A 12 V starter battery of 10 kg stands in the front box of a sprayer robot, against the box's rear wall. Hold it there over rough ground; allow 3 g forward, and keep it from hopping up. One per robot, 150 a year.

From the middle of the battery's foot, at the wall:
- the battery is 190 mm wide, 128 deep and 170 high
- on its front face a ledge, 4 mm proud, has its top 51 mm above the foot
- two M6 studs stand in the wall, 113 mm to each side and 66 mm up, 13 mm long
- the poles are on top and must stay clear
- other devices begin 150 mm to each side
- the battery is changed with one spanner, from the front

The box is dry, but lead-acid batteries can give off some acid vapour.

A strap round the front holds the battery to the wall and, by the ledge, down on the floor as well. So nothing has to cross the top near the poles.

I laser-cut a strip of 2 mm S235, 30 mm wide, and bend it four times into a hat: 191 mm inside, 128 deep, with a 25.5 mm foot at each side. It is centred on the studs' height, so its lower edge lies 51 mm above the floor, right on the ledge. Each foot has a 6.6 mm hole for its stud; two nuts free the battery.

At 3 g forward the battery pulls with 294 N, half on each foot. From the nut's edge to the leg is 10.5 mm: 147 x 10.5 / (30 x 2² / 6) = 77 MPa, well below the yield of 235. How far the feet twist when a bump lifts the battery is to be tested. Zinc plating would not protect it here, for acid vapour eats zinc. So I have it coated with epoxy powder, about 0.08 mm thick all over; the holes then still leave 6.4 mm for the M6 studs. Between the legs the coat takes 0.16 mm, and a strap bent to 190 mm would be that much too tight for the battery; at 191 mm it leaves 0.8 mm of play. The model below is the bare steel.

The model, in CadQuery:

```python
"""Battery strap. y points forward from the wall and z up; the origin lies on the wall at the studs' height, 66 mm above the battery's foot."""

import cadquery as cq

SIDES = (-1, 1)
CLEAR = {3: 3.4, 4: 4.5, 5: 5.5, 6: 6.6, 8: 9, 10: 11, 12: 13.5, 20: 22}  # clearance holes, ISO 273
NOSE_T = 2
STARTER_SIZE, STRAP_FOOT, STRAP_W = (190, 128, 170), 25.5, 30
STRAP_ROOM = 0.5  # each side of the battery, for the strap's epoxy powder coat of 0.08 mm and a little play

STRAP_X = STARTER_SIZE[0] / 2 + STRAP_ROOM + NOSE_T
STRAP_POINTS = [(s * (STRAP_X + STRAP_FOOT - 10), 0) for s in SIDES]

x, depth, foot = STRAP_X, STARTER_SIZE[1], STRAP_X + STRAP_FOOT


def is_bend(edge):
    return abs(edge.Center().x) < foot - 1


def is_inside(edge):
    return NOSE_T / 2 < edge.Center().y < depth + NOSE_T / 2


strap = (
    cq.Workplane("XY")
    .polyline([
        (-foot, 0), (NOSE_T - x, 0), (NOSE_T - x, depth), (x - NOSE_T, depth), (x - NOSE_T, 0), (foot, 0),
        (foot, NOSE_T), (x, NOSE_T), (x, depth + NOSE_T), (-x, depth + NOSE_T), (-x, NOSE_T), (-foot, NOSE_T),
    ])
    .close()
    .extrude(STRAP_W / 2, both=True)
)

# inside and outside radii of the bends
strap = strap.edges("|Z").filter(lambda e: is_bend(e) and is_inside(e)).fillet(NOSE_T)
strap = strap.edges("|Z").filter(lambda e: is_bend(e) and not is_inside(e)).fillet(2 * NOSE_T)

# stud holes through the feet
holes = cq.Workplane("XZ").pushPoints(STRAP_POINTS).circle(CLEAR[6] / 2).extrude(-NOSE_T)

result = strap.cut(holes)
```
